The tail cone of our underwater vehicle is heavy with drives, and needs lift where there is still room: between the skin and the swinging steering gear. Fill that room in each half of the cone, upper and lower, with one shape. 20 a year.

Datum is the aft end of the available length, 180 mm, on the hull axis. The skin's inside radius is 148 mm there, 173 halfway and 194 at the front end, slightly bulged. A steering arm sweeps out to radius 128 at the aft end and 152 at 141 mm.

The halves part at axis height, and screw strips take up the first 18 mm on either side of that plane.

At the crown, air and water must pass through a vent in the skin, 60 mm long and 30 wide, centred at 150 mm. The upper skin also has an upright 14 mm hole in each shoulder, at 95 mm and 116 to each side of the middle. Depth is 200 m. The piece stays in its half when the cone is opened.

Lift at 200 m calls for a rigid closed-cell foam. I take subsea PVC foam of 0.25 kg/L, rated for 300 m, and bond it into the skin.

The outside follows the skin with 0.1 mm for the glue. The inside is a plain cone, from radius 132 mm aft to 171 at the front. It clears the arm by 4 mm at the small end and by about 10 where the arm reaches furthest. The wall is then 16 to 23 mm thick.

Each piece stops 18 mm short of the parting plane, clear of the screw strips. It holds about 1.7 L, and so lifts 1.7 x (1.025 - 0.25) = 1.3 kg.

A notch in the crown, 36 mm wide and 66 long, is open to the front end and uncovers the whole vent. The piece closes the two holes in the shoulders, and they can stay closed: the inside climbs 171 - 132 = 39 mm from the aft end to the front, so air under the foam rises to the crown and runs forward to the notch, and none is held at the shoulders.

The block is routed from both ends: the outside from the small end, the inside from the large one. No mould is needed.

The part in CadQuery (millimetres):

```python
"""Tail insert. Foam lining of the tail cone, hollow for the swing of the steering gear."""

import math
import cadquery as cq

HULL_R = 266.5
SKIN = 5
JOINTS = (1530, 2480, 3430, 4730, 5570)  # stations of the five bands
BAND_GAP = 19  # from a joint to the fairing's end
TAIL_ARCS = ((7500, 4.8), (2250, 21.2))  # radius of each arc of the outline, and the slope at its end
NOSE_ARCS = ((1000, 15), (430, 50), (145, 90))  # the blunt tip
STRIP_T = 8
RAIL_T = 20
RAIL_TOP = RAIL_T / 2
INSERT_X, INSERT_R, INSERT_SLOT = (425, 605), (132, 171), (66, 36)


def sin(angle):
    return math.sin(math.radians(angle))


def cos(angle):
    return math.cos(math.radians(angle))


def skin_arcs(end):
    """Centre, radius and the two slopes of each arc of the "tail" or "nose" outline, from its joint outward."""
    arcs, way, x = (TAIL_ARCS, -1, JOINTS[0] - BAND_GAP) if end == "tail" else (NOSE_ARCS, 1, JOINTS[-1] + BAND_GAP)
    r, start = HULL_R, 0
    for radius, slope in arcs:
        if slope == 90:  # the last arc closes on the axis
            radius = r / cos(start)
        centre = (x - way * radius * sin(start), r - radius * cos(start))
        yield centre, radius, way * start, way * slope
        x, r, start = centre[0] + way * radius * sin(slope), centre[1] + radius * cos(slope), slope


def skin_r(x, inset=0):
    """Radius of the skin at a station, or of a surface that far inside it."""
    if JOINTS[0] - BAND_GAP <= x <= JOINTS[-1] + BAND_GAP:
        return HULL_R - inset
    for (cx, cr), radius, _, last in skin_arcs("tail" if x < JOINTS[0] else "nose"):
        if abs(x - cx) <= (radius - inset) * abs(sin(last)):
            break
    return cr + math.sqrt((radius - inset) ** 2 - (x - cx) ** 2)


(first, last), (small, large) = INSERT_X, INSERT_R
skin = [(skin_r(x, SKIN + 0.1), x - first) for x in (first, (first + last) / 2, last)]
upper = (
    cq.Workplane("XY")
    .box(2 * HULL_R, HULL_R, 2 * HULL_R, centered=(True, False, True))
    .translate((0, RAIL_TOP + STRIP_T, 0))
)
slot = cq.Workplane("XY").box(INSERT_SLOT[1], 2 * HULL_R, 2 * INSERT_SLOT[0]).translate((0, 0, last - first))

result = (
    cq.Workplane("XZ")
    .moveTo(*skin[0])
    .threePointArc(skin[1], skin[2])
    .lineTo(large, last - first)
    .lineTo(small, 0)
    .close()
    .revolve(360, (0, 0, 0), (0, 1, 0))
    .intersect(upper)
    .cut(slot)  # lets air and water through
)
```
